This part joins a changeable round top to the moving head of a platform in a pool.

- Datum: the head's upper face. Below it lie a plate 1.5 mm thick, whose hole is 7.2 mm across with flats 5.2 apart, and then 5.5 mm of steel with a 4.5 hole. A stainless M4 cap nut with 4.8 mm of thread closes the stack at −7 and is tightened to 0.6 N·m. The part itself cannot be held with a tool.
- Above, the top's brass insert has its underside at 10.5 and an 8 H7 hole, 10.5 mm deep in all. An M3 screw with a 1.5 mm nylon tip enters from the side at 13.
- Changing a top must put no screwing torque into the head, and the screw may not mark the fit.
- Load: 50 N down, 45 mm from the axis.
- Wet use, 60 a year.

A plain pin lets the top slip on without being screwed, so no twist reaches the head. The pin is 7.96 mm across and 9.5 long, 1 mm short of the hole's end, so the top rests on the 10 mm shoulder. A groove 7 mm across takes the nylon tip below the fitted surface and keeps the top from lifting off.

Below the shoulder, a 7 mm key with flats 5 mm apart drops into the plate and holds the post while the nut turns. At 1.3 mm it stays clear of the steel underneath. The M4 stud is 11 long, which puts 4 mm into the nut.

The nut's torque gives 600 / (0.2 × 4) = 750 N. The rim load tries to lift the seat with 50 × 40.3 / 4.7 = 430 N, so the post cannot tip off its seat. Brass turns easily, does not rust and will not seize in a stainless nut.

The model, in FreeCAD:

```python
"""Post."""

import FreeCAD as App
import Part
from FreeCAD import Vector

FIT = 0.04  # play of the pin in the insert's hole; it comes off the pin
BREAK, THREAD_START = 0.3, 0.5  # chamfers: edge break, and the start of a thread
PLATE_T = 1.5
PLATE_GAP = 4
LOWER_Z = 218.5
SPACER_Z = LOWER_Z + PLATE_T
UPPER_Z = SPACER_Z + PLATE_GAP
POST_D = 10
POST_Z = UPPER_Z + PLATE_T
KEY_D, KEY_AF, KEY_H = 7, 5, 1.3  # keys the post in the upper plate, so that it stays while the cap nut is tightened
POST_LOW_STUD = 11  # M4
PIN_D, PIN_L, PIN_GROOVE_D, PIN_GROOVE_W = 8, 9.5, 7, 2.15
TOP_T = 9
TOP_FACE = 250
TOP_Z = TOP_FACE - TOP_T
FLANGE_T = 5
LOCK_H = FLANGE_T / 2  # height of the lock screw above the insert's underside
POST_L = TOP_Z - FLANGE_T - POST_Z


def round_bar(d, z0, z1):
    """A cylinder on the z axis, from z0 to z1."""
    return Part.makeCylinder(d / 2, z1 - z0, Vector(0, 0, z0))


def groove(part, d, z, width):
    """An outside groove, down to diameter d, from z up."""
    ring = round_bar(2 * d, z, z + width).cut(round_bar(d, z, z + width))
    return part.cut(ring)


def rims(part, *circles):
    """The round edges of the given (diameter, height)."""
    edges = [e for e in part.Edges if isinstance(e.Curve, Part.Circle)]
    return [e for e in edges if any(abs(2 * e.Curve.Radius - d) < 0.001 and abs(e.Curve.Center.z - z) < 0.001 for d, z in circles)]


def flats(part, across, z0, z1):
    """Two flats that face +y and -y, from z0 to z1."""
    for y in (-1.5 * across, 0.5 * across):
        part = part.cut(Part.makeBox(2 * across, across, z1 - z0, Vector(-across, y, z0)))
    return part


post = round_bar(KEY_D, -KEY_H, 0)
post = post.makeChamfer(BREAK, rims(post, (KEY_D, -KEY_H)))
post = flats(post, KEY_AF, -KEY_H, 0)
post = post.fuse(round_bar(POST_D, 0, POST_L))
post = post.fuse(round_bar(4, -POST_LOW_STUD, 0))
post = post.fuse(round_bar(PIN_D - FIT, POST_L, POST_L + PIN_L)).removeSplitter()
post = post.makeChamfer(BREAK, rims(post, (POST_D, 0), (POST_D, POST_L)))
post = post.makeChamfer(THREAD_START, rims(post, (4, -POST_LOW_STUD), (PIN_D - FIT, POST_L + PIN_L)))
post = groove(post, PIN_GROOVE_D, POST_L + LOCK_H - PIN_GROOVE_W / 2, PIN_GROOVE_W)

result = post
Part.show(result)
```
